Light sensors on a machine's deck need a cover against glue drips, with a way through for the flag that trips them. Heights are from the deck, distances from the flag blade's centre line. The sensors stand on a block 68 mm long and 28.6 mm wide, centred on the line, and reach 28.2 mm high. The flag runs lengthwise: its blade, 2 mm thick, reaches down to 21 mm, and above 30 mm its leg spans from 1 mm on the near side to 3.5 mm on the far side. On the near side a module's wall stands 22 mm away, and a carriage passes at 43 mm height. Two of the three sensor leads leave on that side. On the far side an 8 mm lead hole, 21 mm out at mid-length, must be covered too. The machine uses two, so 120 a year.

Glue has to be scraped off now and then, so I choose bare 304 sheet, 1.52 mm, laser-cut and folded; 120 a year doesn't pay for a press tool.

The roof's top is at 37 mm, 6 mm under the carriage and 7 mm over the sensors. The hood is 75 mm long, which leaves 2 mm at each end of the block. It reaches 16 mm to the near side, 6 mm short of the module. There the wall is only a lip that ends at 26 mm, so the leads pass under it. On the far side it reaches 29 mm, past the lead hole, and its wall comes down to 1 mm.

The flag's slot is 7.5 mm wide and set 1.25 mm toward the far side, so the leg has 1.5 mm on both sides. In one end wall it stops at 19 mm, 2 mm under the blade, and the metal below ties the two halves together. In the other it runs right down. Four M3 screws hold the feet.

The part in FreeCAD (millimetres):

```python
"""Y hood. Stands on the deck; the flag runs along x through its slot."""

import FreeCAD as App
import Part
from FreeCAD import Vector

BACK = Vector(0, 1, 0)
RIGHT = Vector(1, 0, 0)
SIDES = (-1, 1)
CLEARANCE = {3: 3.4, 4: 4.5, 5: 5.5, 6: 6.6, 8: 9}
THIN, THIN_R, FLAG_SLOT = 1.52, 1.6, 7.5
FLAG_T = 4.5
BLADE_T = 2
FLAG_OFF = (FLAG_T - BLADE_T) / 2
Y_HOOD_L, Y_HOOD_H, Y_HOOD_NEAR, Y_HOOD_FAR, Y_HOOD_FOOT, Y_HOOD_SLOT_Z = 75, 37, 16, 29, 12, 19
Y_HOOD_SCREWS = [(s * (Y_HOOD_L / 2 + 7), y) for s in SIDES for y in (19, -7)]
Y_HOOD_LIP = 11


def folded(normal, points, thickness, radius):
    """The section of a bent sheet, from the corners of its middle line. Every bend is square."""
    directions = [(b - a).normalize() for a, b in zip(points, points[1:])]
    middle_r = radius + thickness / 2
    faces, starts, ends = [], [], []
    for side in SIDES:
        offset = side * thickness / 2
        edges = []
        start = points[0] + normal.cross(directions[0]) * offset
        starts.append(start)
        for corner, d1, d2 in zip(points[1:-1], directions, directions[1:]):
            centre = corner + (d2 - d1) * middle_r
            r = middle_r - offset * normal.cross(d1).dot(d2)  # tighter on the inside of the bend
            arc_start, arc_end = centre - d2 * r, centre + d1 * r
            arc_middle = centre + (d1 - d2).normalize() * r
            edges.append(Part.LineSegment(start, arc_start).toShape())
            edges.append(Part.Arc(arc_start, arc_middle, arc_end).toShape())
            start = arc_end
        finish = points[-1] + normal.cross(directions[-1]) * offset
        edges.append(Part.LineSegment(start, finish).toShape())
        ends.append(finish)
        faces.append(edges)
    # out along one face of the sheet and back along the other
    outline = faces[0] + [Part.LineSegment(*ends).toShape()] + faces[1][::-1] + [Part.LineSegment(*starts).toShape()]
    return Part.Face(Part.Wire(outline))


mid, bend = THIN / 2, THIN + THIN_R
top, end, toe = Y_HOOD_H - mid, Y_HOOD_L / 2 - mid, Y_HOOD_L / 2 + Y_HOOD_FOOT

y = bend + 1 - Y_HOOD_NEAR
points = [Vector(x, y, z) for x, z in [(-toe, mid), (-end, mid), (-end, top), (end, top), (end, mid), (toe, mid)]]
hood = folded(BACK, points, THIN, THIN_R).extrude(BACK * (Y_HOOD_NEAR + Y_HOOD_FAR - 2 * (bend + 1)))

near, far = mid - Y_HOOD_NEAR, Y_HOOD_FAR - mid
half = Y_HOOD_L / 2 - bend - 1
points = [Vector(-half, y, z) for y, z in [(near, Y_HOOD_H - Y_HOOD_LIP), (near, top), (far, top), (far, 1)]]
hood = hood.fuse(folded(RIGHT, points, THIN, THIN_R).extrude(RIGHT * (2 * half))).removeSplitter()

slot_y = FLAG_OFF - FLAG_SLOT / 2
hood = hood.cut(Part.makeBox(Y_HOOD_L, FLAG_SLOT, Y_HOOD_H, Vector(-Y_HOOD_L / 2, slot_y, Y_HOOD_SLOT_Z)))
# at the +x end the slot runs right down, and through the foot
hood = hood.cut(Part.makeBox(Y_HOOD_L, FLAG_SLOT, Y_HOOD_H, Vector(end - Y_HOOD_L / 2, slot_y, 0)))
for x, y in Y_HOOD_SCREWS:
    hood = hood.cut(Part.makeCylinder(CLEARANCE[3] / 2, THIN + 2, Vector(x, y, -1)))

result = hood.removeSplitter()
Part.show(result)
```
